A thin ball bearing, 76.2 x 88.9 x 6.35 mm, carries a robot's wrist and is pressed into an aluminium ring of Ø103. The ring has a lip on one side only. Your part closes the other side and keeps the bearing's outer race in; it must not touch the inner race or the balls, which begin inside Ø85.

The ring offers M2.5 threads on a radius of 47.8 mm at 60°, 140°, 220° and 300°. At 0°, a clutch of Ø12.5 turns 56 mm from the centre and passes through this plane. A gear rim runs 4.5 mm from the ring's face, and the screw heads must fit in that gap too. A knock on the hand can tilt the bearing with about 10 N m. Ten a year.

A flat ring is enough, so it is cut by laser from 1.5 mm sheet of 6061 aluminium. With low M2.5 button heads, 1.4 mm high, it leaves 1.6 mm to the gear rim.

The inside diameter is 86 mm. That covers the outer race by 1.45 mm all round and stays clear of everything that turns. The outside is Ø101.4, just within the ring's edge.

When the bearing tilts, it pushes on one side with about 10 / 0.0875 = 114 N. Beside a screw, under 4 mm outside the race's edge, the sheet takes that easily. Midway in the 120° gap it would bend, and in the 80° gaps too: over the 61 mm between two screws, even if both hold it stiffly, it sees 114 x 61 / 8 = 870 N mm on a section of 2.9 mm³, or 300 MPa, and 6061-T6 yields at about 275. So the sheet alone doesn't keep the race in, and the bearing's press fit must hold in all four gaps. To make sure of it, the race must also be glued into the ring with retaining compound, kept clear of the balls: on a seat 6 mm wide the knock shears the glue with only 10,000 / (π x 44.45² x 6) = 0.27 MPa, and such glue bears several. The joint is still to be tested with the 10 N m.

A round notch of Ø14.4 lets the clutch through with 0.95 mm to spare. It leaves 5.8 of the 7.7 mm width there, in the widest gap between screws. The four holes are Ø2.9, since nothing is located by them.

CAD program (CadQuery, mm):

```python
"""Retainer."""

import math
import cadquery as cq

LATERAL = 56  # from the centre to the clutch's axis
CLEAR = {2.5: 2.9, 3: 3.4, 4: 4.5, 5: 5.5, 6: 6.6, 8: 9}
RING_D = 103
RING_LIP_D = 86
RING_SCREW_R = 47.8
RETAINER_SCREWS = (60, 140, 220, 300)
RETAINER_T = 1.5


def polar(r, angle):
    return r * math.cos(math.radians(angle)), r * math.sin(math.radians(angle))


retainer = (
    cq.Workplane("XY")
    .circle(RING_D / 2 - 0.8)
    .circle(RING_LIP_D / 2)
    .extrude(RETAINER_T)
    .cut(cq.Workplane("XY").moveTo(LATERAL, 0).circle(7.2).extrude(RETAINER_T))
    .faces(">Z")
    .workplane(origin=(0, 0, 0))
    .pushPoints([polar(RING_SCREW_R, angle) for angle in RETAINER_SCREWS])
    .hole(CLEAR[2.5])
)

result = retainer
```
